An extruded guide rail, 45 mm wide, lies centred on a 40 mm wide beam and must be held down without holes in the rail. Measured up from the rail's back, each side of it has a groove from 8 to 13.5 mm, 2.8 mm deep, whose lower flank slopes at 45 degrees. The beam has an 8 mm slot along each side, 20 mm below the rail's back, for M6 slot nuts. Clamps sit in facing pairs, three pairs on the shortest rail. That rail takes up to 620 N lengthwise from its belt drive, about 105 N for each clamp, and friction has to hold it. We use 640 a year.

At a friction of 0.15, 105 N lengthwise needs about 700 N of down-force from each clamp. The sloping groove can supply it: a toe pushed sideways into it wedges the rail onto the beam.

The clamp is a 6.5 mm thick lever. A 4 mm wide heel stands on the beam's side, two M6 screws pull 12 mm above it, and the toe bears 41 mm above it. At 3 N m each screw pulls about 2.5 kN, so the toe pushes with 5,000 x 12 / 41 = 1.46 kN. Friction on the flank takes roughly a quarter of that, and about 1.1 kN remains.

Between heel and toe the underside is cut back 0.5 mm, so that the clamp cannot sit flat before the toe bites. A 3 mm deep relief clears the rail's side, which stands 2.5 mm proud of the beam. The toe has the same 45 degree flank.

It is milled from 6061 flat bar, 56 mm long, with the two screws 30 mm apart.

The part in build123d (millimetres):

```python
"""Rail clamp. Its heel stands on the beam's side, and its toe wedges the rail down by the groove's flank.

Y runs up from the rail's back, and Z out from the beam's side.
"""

from typing import NamedTuple
from build123d import *

Z = Vector(0, 0, 1)
CUT = Mode.SUBTRACT
METRIC = {3: (0.5, 3.4, 6), 4: (0.7, 4.5, 7.5), 5: (0.8, 5.5, 9.5), 6: (1, 6.6, 11), 8: (1.25, 9, 14), 12: (1.75, 13.5, 20)}  # pitch, clearance hole, counterbore
BEAM = 40
RAIL_W = 45
GROOVE_Z = 8
CLAMP_L, CLAMP_T, CLAMP_TAIL, CLAMP_HEEL, CLAMP_TOE, CLAMP_GAP, CLAMP_BOLTS, RELIEF_FROM = 56, 6.5, 34, 4, 12.5, 0.5, 30, -1
RELIEF_DEPTH = (RAIL_W - BEAM) / 2 + CLAMP_GAP
SWITCH_PLATE_BOLTS = 18


class Bore(NamedTuple):
    """A hole from its mouth along a direction: tapped if it has a pitch, with a counterbore (d, depth) or a countersink (d)."""

    at: Vector
    along: Vector
    d: float
    depth: float
    blind: bool = False
    pitch: float = 0
    head: tuple = ()
    sink: float = 0
    fit: bool = False

    @property
    def core(self):
        return round(self.d - self.pitch + 0.01, 1)

    @property
    def drilled(self):
        return self.depth + 3 * self.pitch * self.blind


def plain(d, at, along, depth, **more):
    return Bore(Vector(at), along, d, depth, **more)


def clear(m, at, along, depth, head=0):
    return plain(METRIC[m][1], at, along, depth, head=(METRIC[m][2], head) if head else ())


def row(count, pitch):
    return [(k - (count - 1) / 2) * pitch for k in range(count)]


def facing(at, z, x=None):
    return Plane(Vector(at), x_dir=x, z_dir=z).location


def block(xs, ys, zs, mode=Mode.ADD):
    """A box between limits; a single number is a width about zero."""
    spans = [sorted(s) if isinstance(s, tuple) else (-s / 2, s / 2) for s in (xs, ys, zs)]
    with Locations(tuple((a + b) / 2 for a, b in spans)):
        Box(*(b - a for a, b in spans), mode=mode)


def prism(points, plane, start, end, mode=Mode.ADD):
    with BuildSketch(plane.offset(start)) as section:
        Polygon(*points, align=None)
    extrude(section.sketch, end - start, dir=plane.z_dir, mode=mode)


def drill(holes):
    down = dict(align=(Align.CENTER, Align.CENTER, Align.MIN), mode=CUT)
    for kind in dict.fromkeys(h[2:] for h in holes):
        alike = [h for h in holes if h[2:] == kind]
        h = alike[0]
        with Locations(*[facing(h.at, h.along) for h in alike]):
            Cylinder(h.d / 2, h.depth, **down)
            if h.drilled > h.depth:
                Cylinder(h.core / 2, h.drilled, **down)
            if h.head:
                Cylinder(h.head[0] / 2, h.head[1], **down)
            if h.sink:
                Cone(h.sink / 2, h.d / 2, (h.sink - h.d) / 2, **down)


CLAMP_SCREWS, SWITCH_PLATE_SCREWS = ([clear(6, (x, -BEAM / 2, CLAMP_T), -Z, CLAMP_T) for x in row(2, pitch)] for pitch in (CLAMP_BOLTS, SWITCH_PLATE_BOLTS))
TOE_ROOT = GROOVE_Z - CLAMP_GAP

flank = RELIEF_DEPTH - CLAMP_GAP
with BuildPart() as part:
    block(CLAMP_L, (-CLAMP_TAIL, CLAMP_TOE), (0, CLAMP_T))
    fillet(part.edges().filter_by(Axis.Z).group_by(Axis.Y)[0], 3)
    block(CLAMP_L, (CLAMP_HEEL - CLAMP_TAIL, CLAMP_TOE), (0, CLAMP_GAP), CUT)
    prism([(RELIEF_FROM, CLAMP_GAP), (TOE_ROOT + flank, CLAMP_GAP), (TOE_ROOT, RELIEF_DEPTH), (RELIEF_FROM, RELIEF_DEPTH)], Plane.YZ, -CLAMP_L / 2, CLAMP_L / 2, CUT)
    drill(CLAMP_SCREWS)

result = part.part
```
